The folder's lower blade, 3100 mm long, needs a seat on top of the lower beam. One a machine, 60 a year.

y runs rearward from the bend line, z up from the floor, x from the middle. The beam's 40 mm web stands below, at y 110 to 150, up to z 850. The blade's underside is at z 890. At its rear it has a rebate 5 mm high, from y 143 to 150, by which it must be held parallel to the bend line. Thirteen M10 screws hold it at y 100, x -68, 102, -204, 306, -340, ±510, ±816, ±1122 and ±1390.5.

The clamp presses on the blade with 135 kN, spread along its front edge at y 0.5.

In front hangs the folding beam: its plate reaches y 20 up to z 886, and screw heads y 24 up to z 852; all farther back ends at z 837. With the blade off, two M16 eye bolts at x ±900, y 125 help to lift the beam.

The clamping force lands 109.5 mm in front of the web, so the head is a bracket 3100 mm long, and stiffness counts more than strength. The load is 135000 / 3100 = 43.5 N/mm. A 40 mm section bends by about 43.5 x 109.5³ / (3 x 210000 x 40³ / 12) = 0.02 mm, with 18 MPa at the web's face.

It is S355 flat bar, sawn, bevelled and welded on the web. Seat, lip and threads are cut on the finished beam after stress relief, since welding would bend a seat made earlier.

The seat runs from y 30 to 143. Behind it a lip, 7 mm wide and 4 mm high, backs the blade. It is 1 mm lower than the rebate, so the blade rests on the seat alone.

The front face stays 10 mm behind the folding beam's plate. A 34 mm bevel below it widens the gap to the screw heads from 6 to 27 mm.

The M10 threads are 20 mm deep, and those for the eye bolts 28 mm.

CAD program (build123d, mm):

```python
"""Lower beam head."""

from build123d import *

SIDES = (-1, 1)  # left, right
RIGHT = (1, 0, 0)
REAR = (0, 1, 0)
DOWN = (0, 0, -1)
CUT = Mode.SUBTRACT
STANDING = (Align.CENTER, Align.CENTER, Align.MIN)
PITCH = {3: 0.5, 4: 0.7, 5: 0.8, 6: 1, 8: 1.25, 10: 1.5, 12: 1.75, 16: 2, 20: 2.5, 22: 1.5, 24: 2, 42: 2, 48: 2, 50: 1.5}
LIFT_D, LIFT_DEPTH = 16, 28  # threads for DIN 580 eye bolts
WORK_HALF = 1550
TENON = 4
WEB_REAR = 150
HEAD_FRONT, HEAD_FOOT, HEAD_BEVEL, HEAD_LIP_Y, BLADE_SEAT = 30, 850, 34, 143, 890
HEAD_LIFT = (900, 125)
LOWER_BLADE_SCREW_Y = 100
FINGER_X = [68 * k for k in (-18, -15, -9, -6, -4, -2, 0, 3, 6, 9, 15, 18)]
PANEL_GAP = 14
PANEL_EDGES = [-WORK_HALF - PANEL_GAP / 2, *FINGER_X, WORK_HALF + PANEL_GAP / 2]
PANELS = [((a + b) / 2, b - a - PANEL_GAP) for a, b in zip(PANEL_EDGES, PANEL_EDGES[1:])]  # middle, width


def facing(at, way, across=None):
    """The place whose z points along way, and whose x points across."""
    way, across = Vector(way).normalized(), Vector(across or (REAR if abs(way[0]) == 1 else RIGHT))
    return Location(Plane(at, across - way * across.dot(way), way))


def pegs(points, way, d, length, mode=Mode.ADD):
    with Locations(*[facing(p, way) for p in points]):
        Cylinder(d / 2, length, align=STANDING, mode=mode)


def holes(points, way, d, depth):
    pegs(points, way, d, depth, CUT)


def tapped(points, way, d, depth):
    """Blind threads, the core hole two pitches deeper."""
    holes(points, way, d, depth)
    holes(points, way, round(d - PITCH[d], 1), depth + 2 * PITCH[d])


def outline(corners):
    """A closed outline through (u, v) or (u, v, corner radius)."""
    points = [c[:2] for c in corners]
    if sum(a[0] * b[1] - a[1] * b[0] for a, b in zip(points, points[1:] + points[:1])) < 0:
        points.reverse()
    with BuildSketch() as sketch:
        Polygon(*points, align=None)
        for corner in corners:
            if len(corner) == 3:
                fillet(sketch.vertices().sort_by_distance((*corner[:2], 0))[0], corner[2])
    return sketch.sketch


def along_x(section, x0, x1, mode=Mode.ADD):
    """A section in (y, z)."""
    extrude(Plane.YZ.offset(x0) * section, x1 - x0, dir=RIGHT, mode=mode)


lip = BLADE_SEAT + TENON
with BuildPart() as part:
    along_x(outline([(HEAD_FRONT, BLADE_SEAT), (HEAD_FRONT, HEAD_FOOT + HEAD_BEVEL), (HEAD_FRONT + HEAD_BEVEL, HEAD_FOOT), (WEB_REAR, HEAD_FOOT), (WEB_REAR, lip), (HEAD_LIP_Y, lip),
                     (HEAD_LIP_Y, BLADE_SEAT)]), -WORK_HALF, WORK_HALF)
    tapped([(x, LOWER_BLADE_SCREW_Y, BLADE_SEAT) for x, _ in PANELS], DOWN, 10, 20)
    tapped([(s * HEAD_LIFT[0], HEAD_LIFT[1], BLADE_SEAT) for s in SIDES], DOWN, LIFT_D, LIFT_DEPTH)

result = part.part
```
